A pool cleaner needs a soft, replaceable tread on its three rigid plastic wheels.
- Rim: 175.5 mm outside diameter and 23.4 mm wide, with flat sides; its inner edge is at 159.4 mm diameter.
- The wheel's centre runs 90 mm above the floor.
- The cleaner's shell is 16 mm from the wheel's mid-plane.
- Grip matters more than strength: under water no wheel carries more than about 2.5 N. On land, with a hand pressing on the cleaner, one wheel can see 60 N.
- If the cleaner jams, the drive can pull at the tread with 23 N.
- Rough plaster, sand, chlorine and sun.
- A dealer changes it by hand, without glue.
- Volume: 90,000 a year.

Without glue the tyre has to hold itself, so it is a channel that wraps the rim on three sides. Its bed is 0.6 mm smaller in radius than the rim, and that stretch keeps it tight. The sides reach down to 157 mm diameter, just past the rim's inner edge, and stop it from rolling off.

To go on, the lips stretch from 157 to 175.5 mm, or 12%, which TPU takes easily by hand. TPU also resists abrasion on plaster.

Tread and sides are both about 2.8 mm thick. That is thin enough to strip the tyre off the core that forms its channel, once the mould's outer rings have gone. At 29 mm wide it keeps 1.5 mm from the shell. The tread is 180 mm across and crowned by 0.3 mm, with shoulders rounded to 3.5 mm so that it rides up over edges.

CAD program (build123d, mm):

```python
"""Tyre."""

from build123d import *

TYRE_R, TYRE_W, TYRE_LIP_R, RIM_R, RIM_W = 90, 29, 78.5, 87.75, 23.4

# A channel that is stretched over the rim, thin enough to strip from its core once both outer rings of the mould are away
half, seat, bed = TYRE_W / 2, RIM_W / 2, RIM_R - 0.6
with BuildPart() as part:
    with BuildSketch(Plane.XZ) as section:
        Polygon((TYRE_LIP_R, -half), (TYRE_R - 0.3, -half), (TYRE_R, 0), (TYRE_R - 0.3, half), (TYRE_LIP_R, half), (TYRE_LIP_R, seat), (bed, seat), (bed, -seat), (TYRE_LIP_R, -seat), align=None)
        fillet([v for v in section.vertices() if v.X > RIM_R and abs(v.Y) > 1], 3.5)
        fillet([v for v in section.vertices() if v.X < TYRE_LIP_R + 0.1 and abs(v.Y) > seat + 1], 1.5)
    revolve(axis=Axis.Z)

result = part.part
```
